A balancer's rope drum carries a safety pin that shoots outward if the main spring breaks and catches on a fixed stop. This bracket holds the pin's outer end. Radii are from the drum's axis.
- It stands on a spring case of soft steel sheet, 1.5 mm thick and 155 mm across outside. The case's wall is straight for only 12 mm behind the pin's axis.
- Pin: 9.5 mm thick, stepping down to an 8 mm tip. The step rests at radius 83.5 and must be stopped after 4.5 mm of travel.
- A coil spring, 11.6 mm across, sits round the pin and pushes against the bracket at radius 88.
- Fixed stops pass at radius 93.
- Blow: 4.5 kN (estimate), along the drum's circumference, on the tip at radius 94.5. The case's wall supports the pin at 76.75.
- It must hold once; damp air.
- Yearly quantity: 4,000.

The pin overhangs, so the bracket takes more than the blow itself: 4.5 kN x (94.5 - 76.75) / (89.25 - 76.75) = 6.4 kN.

I use a channel of 2.5 mm S355, laser-cut and pressed. Its two legs stand before and behind the pin, so the blow meets them edgewise. Where each leg is narrowest, 20 mm, the stress is 3,200 N x 6.25 mm / 167 mm³ = 120 N/mm². Turned flat to the blow, the same section would be eight times weaker. Toward the case the legs widen to 44 mm, for a longer weld, and their ends follow its curve.

The bridge has an 8.3 mm hole. The tip passes, and the pin's step stops against the bridge at radius 88. The hole's edge bears 6,400 / (8 x 2.5) = 320 N/mm², just under the steel's yield, so I wouldn't go thinner.

The legs are 16 mm apart inside, which clears the spring, and 21 mm outside, which fits the straight wall with 1.5 mm to spare behind. The bridge's corners reach radius 91 and pass the stops by 2 mm. The bends have an inside radius of one thickness.

The model, in CadQuery:

```python
"""Arrest bracket. A channel, whose legs take the blow edgewise."""

import cadquery as cq

CASE_R = 76
CASE_T = 1.5
CASE_OUT = CASE_R + CASE_T
STRIP_W = 52
ARREST_TIP_D = 8
ARREST_PLAY = 0.3
BRACKET_T, BRACKET_R, BRACKET_TOP, BRACKET_FOOT = 2.5, 88, 10, 22  # half lengths of bridge and foot
BRACKET_PATH = [5.5, (1.5 * BRACKET_T, 90)]  # from the middle of the bridge into one leg


def block(x, half_height, r):
    """A block from inside the case out to x, with its two outer edges rounded."""
    start = CASE_R - 5
    return (
        cq.Workplane("XY", origin=(start, 0, 0))
        .box(x - start, 2 * CASE_R, 2 * half_height, centered=(False, True, True))
        .edges("|Y and >X")
        .fillet(r)
    )


def bracket_side():
    """A leg of the bracket, as seen along the drum's axis; it stands on the case."""
    half = [(BRACKET_R + BRACKET_T + 1, BRACKET_TOP), (BRACKET_R - 2 * BRACKET_T, BRACKET_TOP), (CASE_OUT, BRACKET_FOOT), (CASE_R - 5, BRACKET_FOOT)]
    case = cq.Workplane("XY").circle(CASE_OUT).extrude(STRIP_W, both=True)
    return (
        cq.Workplane("XY")
        .polyline(half + [(x, -y) for x, y in half[::-1]])
        .close()
        .extrude(STRIP_W, both=True)
        .cut(case)
    )


flat, (bend, _) = BRACKET_PATH
outer = block(BRACKET_R + BRACKET_T, flat + bend + BRACKET_T / 2, bend + BRACKET_T / 2)
inner = block(BRACKET_R, flat + bend - BRACKET_T / 2, bend - BRACKET_T / 2)
tip_hole = (
    cq.Workplane("YZ", origin=(BRACKET_R, 0, 0))
    .circle((ARREST_TIP_D + ARREST_PLAY) / 2)
    .extrude(5, both=True)
)

bracket = outer.cut(inner).intersect(bracket_side()).cut(tip_hole)

result = bracket
```
